- Keeps two cable plugs seated in the joint drive of a small walking robot's leg, and takes the pull of their leads.
- Datum: the drive's axis is x = y = 0; the seam between its housing and end cover is z = 0, with the housing on the plus side.
- Housing: flat side at x = 25, with two M2 threads 4.4 deep at y ±14, z 3.
- Plugs: side by side, centred on y ±7.5. Each is 14 wide, lies from z −1.2 to −6.4 and ends at x = 30.
- Leads: 4.5 mm thick, leaving the plugs at x = 27.5. On some drives they run toward +z, on others toward −z, and on the thigh's turning drive one runs each way.
- Room: moving links pass at z = −10. A body cover lies at x = 31.9 and leaves y ±17.6.
- Dry indoor use; opened only for service.
- 1,200 a year.

The plugs must not back out, and a tug on a lead must end in the housing. A hood over both plugs does this. Its end wall, 1.5 mm thick, starts at x = 30, right behind them. The pocket leaves 0.15 mm above and below the plugs and 0.2 mm at the outer sides, so they can't rock.

Leads leave either way, so two 5 mm slots run through both roof and floor. One shape then serves every leg drive.

The threads lie beside the plugs' plane, at z = 3. Two ears, 3 mm thick, reach up to them, and M2 × 6 screws get 3 mm of thread. The hood's roof stops at z = 0.5, just clear of the 3.8 mm screw heads. Its floor stops at −8.9, inside the drive's end face.

Sintered PA12 suits the pocket and crossing slots: it needs no tool and no support, and it insulates around power plugs.

The model, in CadQuery:

```python
"""Leg plug keeper. Hood over both bus plugs: it keeps them in, and takes the cables' pull to the housing. The seam between the drive's housing and its end cover is z = 0; only Module's own lengths count from the output face."""

import cadquery as cq


def across(half):
    return -half, half


SIDE = 50            # square housing
COVER_DEPTH = 9
DRIVER_T = 1.2
SOCKET_W = 14
SOCKET_T = 5.2
SOCKET_Y = 7.5
PLUG_END = 30
KEEPER_WALL, KEEPER_EAR, KEEPER_Y, KEEPER_Z, KEEPER_SEAT = 1.5, 6.4, 14, 3, 3
HOOD_X = PLUG_END + KEEPER_WALL
CLEAR = {2: 2.4, 2.5: 2.9, 3: 3.4, 4: 4.5}

seat, plugs, ears = SIDE / 2, SOCKET_Y + SOCKET_W / 2 + 0.2, [(y, KEEPER_Z) for y in across(KEEPER_Y)]
ear_top, ear_bottom = KEEPER_Z + KEEPER_EAR / 2, -5

hood = (
    cq.Workplane("XY", origin=(seat, 0, 0.1 - COVER_DEPTH))
    .box(HOOD_X - seat, 2 * (plugs + KEEPER_WALL), COVER_DEPTH + 0.4, centered=(False, True, False))
    .edges("|Z and >X")
    .fillet(2.5)
)
lugs = (
    cq.Workplane("YZ", origin=(seat, 0, 0))
    .pushPoints([(y, (ear_top + ear_bottom) / 2) for y in across(KEEPER_Y)])
    .rect(KEEPER_EAR, ear_top - ear_bottom)
    .extrude(KEEPER_SEAT)
    .edges("|X")
    .fillet(3)
)
plug_room = (
    cq.Workplane("XY", origin=(0, 0, -DRIVER_T - SOCKET_T - 0.15))
    .box(PLUG_END, 2 * plugs, SOCKET_T + 0.3, centered=(False, True, False))
)
slots = (
    cq.Workplane("XY", origin=(0, 0, -COVER_DEPTH))
    .pushPoints([(PLUG_END / 2, y) for y in across(SOCKET_Y)])
    .rect(PLUG_END, 5)
    .extrude(2 * COVER_DEPTH)
    .edges("|Z")
    .fillet(2)
)
screws = cq.Workplane("YZ").pushPoints(ears).circle(CLEAR[2] / 2).extrude(HOOD_X)

keeper = hood.union(lugs).cut(plug_room).cut(slots).cut(screws)

result = keeper
```
